Between the copper and the iron of a 460 V class motor winding lies this insulator, one in each of twelve slots, 72,000 a year. Measured from the motor axis, each slot lies between parallel teeth 7 mm wide, from radius 28.6 to 45.3, where a floor square to each tooth begins, with inside corners of 0.7 mm; toward the bore the tooth tips close it to a 3 mm mouth, each tip's back being 2.7 mm long, and a winding needle 2.4 mm wide must still pass. The core is 152.6 mm long, insulating caps stand on each tooth at both ends, the wire needs a surface path of at least 3 mm to bare iron, and the winding runs near 120 °C. After winding, epoxy resin is cast under vacuum round the coils and fills the gaps and mouths of the slots.

The slot has the same section all along, so an extruded profile cut to length fits it in one piece. PPSU stays stiff at 120 °C and is tough enough for the wire being pulled over its edges.

The wall is 0.5 mm: every tenth more would come off the room for copper on both sides of the slot. The profile follows flanks and floor, then turns 2.6 mm along the back of each tooth tip. That covers nearly all the iron a turn could touch and leaves the needle's mouth open.

It is 158.6 mm long, so 3 mm stands out at each end and laps the sides of the caps. At the ends, a path from wire to iron must go down that lap and through the wall's thickness, 3.5 mm in all. Flush ends would leave only the joint between cap and core.

Along the mouth the liner alone doesn't give the 3 mm: a turn at the lip's edge would have only the wall's 0.5 mm to the bare tooth tip. There the cast resin must do the insulating, so it has to fill the mouth and bury that edge along the whole core before the motor is run.

The model, in OpenSCAD:

```openscad
// Slot liner.

$fn = 96;

SLOTS = 12;
SLOT_PITCH = 360 / SLOTS;
SHEET = 0.35;  // thin, for low iron loss at speed
SHEETS = 436;  // stacked to length, within half a sheet
STACK_L = SHEET * SHEETS;
TOOTH_W = 7;
TOOTH_NECK = 28.6;  // neck and root from the axis
TOOTH_ROOT = 45.3;
SLOT_MOUTH = 3;  // the mouth passes a winding needle of 2.4
TIP_BACK = 27.6;
SLOT_CORNER = 0.7;
LINER_T = 0.5;
LINER_LIP = 2.6;
LINER_LAP = 3;  // the lap over each cap makes the way from wire to iron 3.5

function turned(x, y, degrees) =
    [x * cos(degrees) - y * sin(degrees), x * sin(degrees) + y * cos(degrees)];

function unit(v) = v / norm(v);
function left(v) = [-v.y, v.x];
function reversed(list) = [for (i = [len(list) - 1 : -1 : 0]) list[i]];

// One side of a slot that lies along +X: the back of the tooth tip, the neck and the root.
function slot_wall() = [
    [TIP_BACK, -SLOT_MOUTH / 2],
    for (r = [TOOTH_NECK, TOOTH_ROOT]) turned(r, TOOTH_W / 2, -SLOT_PITCH / 2)
];

// From start round the slot's neck, root and floor to the same place on the other side.
function slot_line(start) =
    let (wall = slot_wall(), side = [start, wall[1], wall[2]])
    [
        each side,
        [TOOTH_ROOT / cos(180 / SLOTS), 0],
        for (p = reversed(side)) [p.x, -p.y]
    ];

// The corners of the slot liner's outer face.
function liner_line() =
    let (wall = slot_wall(), tip = wall[0], neck = wall[1])
    slot_line(neck + unit(tip - neck) * LINER_LIP);

// The arc at left-hand corner b of the line a-b-c, moved inward by inset.
function corner_arc(a, b, c, radius, inset) =
    let (
        u = unit(b - a),
        v = unit(c - b),
        turn = atan2(cross(u, v), u * v),
        centre = b + unit(left(u) + left(v)) * radius / cos(turn / 2),
        steps = ceil(turn * $fn / 360)
    )
    [
        for (i = [0 : steps])
            centre - (radius - inset) * turned(left(u).x, left(u).y, turn * i / steps)
    ];

// The line with rounded corners, moved inward by inset; its ends stay square.
function rounded_line(points, radius, inset = 0) =
    let (n = len(points))
    [
        points[0] + inset * left(unit(points[1] - points[0])),
        for (i = [1 : n - 2])
            each corner_arc(points[i - 1], points[i], points[i + 1], radius, inset),
        points[n - 1] + inset * left(unit(points[n - 1] - points[n - 2]))
    ];

module slot_liner() {
    line = liner_line();
    translate([0, 0, -LINER_LAP])
        linear_extrude(height = STACK_L + 2 * LINER_LAP)
            polygon(concat(
                rounded_line(line, SLOT_CORNER),
                reversed(rounded_line(line, SLOT_CORNER, LINER_T))
            ));
}

slot_liner();
```
